Each motor of a large drone sits on a bracket on top of a 35 mm arm tube. Two of these parts per motor, 66 mm apart along the tube, hold the bracket down from below. The datum is the tube's axis.

- The bracket's half saddles are 10 mm long and end 0.5 mm above the axis.
- Each has two M4 threads, 22.5 mm to either side, pointing up and 12.5 mm deep. Standard M4 x 20 cap screws with a nylon locking patch are to be used.
- The tube's wall is only 1.2 mm, so the grip must be spread round it.
- The rotor pulls the bracket up with 120 N at most, and turns it with 4.5 N m about the vertical.
- The motor must come off and go back on in the field.

2,400 a year.

A half clamp with a 35 mm bore holds a thin tube without denting it, because it bears along the whole lower half. It is 10 mm wide, like the saddle above. The top faces stop 0.5 mm below the axis, so 1 mm stays open on each side and the screws squeeze the tube, not the two halves against each other.

The band under the tube is 3 mm thick. The ears are 54 mm across and reach down to 10 mm below the axis. From there an M4 x 20 screw enters the bracket's thread by 9.5 mm, more than twice its diameter. The 4.5 mm holes leave 2.75 mm of wall towards the tube, and 2 mm radii ease the corners between band and ears.

Lift is only 60 N a cap; the screws load it far more. Tightened by 0.6 N m beyond the torque at which the patch lets them turn, each pulls with about 750 N (0.6 N m / (0.2 x 4 mm)). This pull acts 3.5 mm outside the middle of the 10 x 3 mm band and puts at most 175 MPa of bending and 25 MPa of tension in it. 6061-T6 yields at about 276 MPa, so it is strong enough. At the 3 N m usual for M4 the sum would be 1,000 MPa: the band would bend and the tube could be dented. The 0.6 N m must therefore stand on the drawing and in the field instructions, and a torque driver belongs in the field kit. The section is milled from one side, the carrier is faced off, and a jig guides the two holes.

CAD program (build123d, mm):

```python
"""Mount cap."""

from collections import namedtuple
from build123d import *

LOW = (Align.CENTER, Align.CENTER, Align.MIN)
UP = (0, 0, 1)
BOTH = (1, -1)
CLEAR = {3: 3.4, 4: 4.5}  # clearance holes
SMA_D = 6.35  # 1/4-36 UNS
PITCH = {3: 0.5, 4: 0.7, 5: 0.8, 6: 1, SMA_D: 0.706, 10: 1.5, 16: 1}
Bore = namedtuple("Bore", "at along d depth thread", defaults=[0])  # with a thread, d is its size and thread its length
TUBE_D = 35
MOUNT_SIZE = (76, 54)
CLAMP_W = 10
CLAMP_GAP = 0.5
CAP_R, CAP_EAR, CAP_SCREW_Y = 20.5, 10, 22.5


def sink(bores):
    """Holes in the part that is being built. A thread stands at its major diameter, the tapping hole runs on."""
    for at, along, d, depth, thread in bores:
        with Locations(Plane(at, z_dir=along)):
            Cylinder(d / 2, thread or depth, align=LOW, mode=Mode.SUBTRACT)
            if 0 < thread < depth:
                Cylinder((d - PITCH[d]) / 2, depth, align=LOW, mode=Mode.SUBTRACT)


CAP_HOLES = [Bore((0, side * CAP_SCREW_Y, -CAP_EAR), UP, CLEAR[4], CAP_EAR) for side in BOTH]

with BuildPart() as cap:
    with BuildSketch(Plane.YZ):
        Circle(CAP_R)
        Rectangle(MOUNT_SIZE[1], 2 * CAP_EAR)
        with Locations((0, -CLAMP_GAP)):
            Rectangle(2 * MOUNT_SIZE[1], 2 * CAP_R, align=(Align.CENTER, Align.MIN), mode=Mode.SUBTRACT)
        Circle(TUBE_D / 2, mode=Mode.SUBTRACT)
    extrude(amount=CLAMP_W / 2, both=True)
    fillet([e for e in cap.edges().filter_by(Axis.X) if abs(e.center().Z + CAP_EAR) < 0.01 and abs(e.center().Y) < CAP_R], 2)
    sink(CAP_HOLES)

result = cap.part
```
